- Joins a bicycle hanger's crossbar to the end of a steel tube.
- Datum: the tube's axis, and the crossbar's flat back.
- The tube is S355, 19.05 mm in diameter with a 2 mm wall, square to the plate. Its end has notches 6.35 mm wide, above and below.
- The crossbar is 30 mm high here. Two M4 countersunk screws hold it, 8 mm above and 8 mm below the axis, and reach 4.6 mm behind its back.
- A plastic cover closes around the plate's sides, with 28.8 mm between its walls. It is open above and below.
- Loads: 27 N m of twist about the tube's axis, and up to 12 N m tipping the crossbar forward.
- Indoors; 20,000 a year.

A flat plate is enough: 28 × 31 mm, blanked from 4 mm strip. Mild steel S235 welds well to the tube and costs little.

The width fits the cover with 0.4 mm on each side, and leaves a land of 4.5 mm beside the tube for a 3 mm fillet weld. The height supports the crossbar's full 30 mm.

The thickness gives the M4 screws a thread one diameter long. When the crossbar tips forward, it bears on its lower edge, 23 mm from the upper screw, which is pulled with 12 / 0.023, or about 0.5 kN. The twist loads the screws more: 27 / 0.016 = 1.7 kN sideways on each, if friction between the faces does not help.

The holes are drilled and tapped after welding, so that heat and spatter cannot spoil the threads. The screws' tips come out 0.6 mm behind the plate, inside the tube's notches.

The part in FreeCAD (millimetres):

```python
"""Head plate."""

import FreeCAD as App
import Part
from FreeCAD import Vector

HEAD_T = 4
HEAD_H = 31
SCREW_Z = 8
HEAD_W = 28
BAR_CORNER = 2
BAR_THREAD = 4

plate = Part.makeBox(HEAD_T, HEAD_W, HEAD_H, Vector(0, -HEAD_W / 2, -HEAD_H / 2))
corners = [e for e in plate.Edges if e.BoundBox.XLength > HEAD_T / 2]
plate = plate.makeFillet(BAR_CORNER, corners)

for z in (-SCREW_Z, SCREW_Z):
    hole = Part.makeCylinder(BAR_THREAD / 2, HEAD_T + 2, Vector(-1, 0, z), Vector(1, 0, 0))
    plate = plate.cut(hole)

result = plate
Part.show(result)
```
